The lifting frame of a warehouse robot has a long member on its left and right. It takes the push of two lift links and hands it to the plate above and to four cross members.

Positions are from the member's middle and from its top face, on which the plate lies.
- Two link pins, 16 mm in diameter, at 174.6 each way and 24 below the top. They stand out on the outer side; the link runs 29 beyond the member's outer face.
- Cross members, 40 wide and 20 high, flush with the top, meet the inner face at 96 and 215 each way.
- Up to 2.3 kN at each pin; up to 3.3 kN of payload on the member.
- The frame rises through an opening 504 long.
- The pins of both members must line up after the frame is joined.
- 400 a year, for dry indoor use.

I start from bending. Taken as 3.3 kN in the middle of the 349 mm between the pins, the load makes 290 N m. Flat bar of 40 x 20 on edge has a section modulus of 5,333 mm³, so S235 sees 54 MPa. That is a stock size, sawn to length with no other shaping.

The 20 mm width also gives the pins a long seat. They overhang, so each twists the bar with 2.3 kN x 39 mm = 90 N m; the cross members on both sides of each pin take that up.

With the pin 24 mm below the top, 8 mm of steel stay under its hole and 16 above, where the load presses.

The length is 490: 10 mm past the outer cross members for a weld, and 7 mm short of the opening at each end.

Welding would shift finished holes, and a reamer only follows the hole it finds. So the bars are welded undrilled, and the holes, which the program shows finished, are drilled and reamed to a jig in the joined frame. Both mouths are chamfered, and one bar serves left and right.

The part in CadQuery (millimetres):

```python
"""Side bar. Drawn as seen from the side; the origin lies in the middle of its top edge."""

import cadquery as cq

HEIGHT = 305
PLATE_T, FACING_T = 8, 3
THROW, LINK_L, SHAFT_Z = 30, 115, 185
CHAIN_PITCH = 15.875
CHAIN_RUN = 22
SHAFT_X = CHAIN_RUN * CHAIN_PITCH / 2
PIN_D = 16
BAR_W = 40
BAR_T = 20
CARRIER_L = 490
CARRIER_TOP = HEIGHT - FACING_T - PLATE_T
PIN_Z = SHAFT_Z - THROW + LINK_L
LEAD_IN = 0.5
SIDES = (1, -1)  # toward the bar's two ends
CARRIER_PINS = [(s * SHAFT_X, PIN_Z - CARRIER_TOP) for s in SIDES]


bar = (
    cq.Workplane("XY")
    .box(CARRIER_L, BAR_W, BAR_T, centered=(True, False, False))
    .translate((0, -BAR_W, 0))
    .faces(">Z")
    .workplane(origin=(0, 0, 0))
    .pushPoints(CARRIER_PINS)
    .hole(PIN_D)
    .edges("%CIRCLE")
    .chamfer(LEAD_IN)
)

result = bar
```
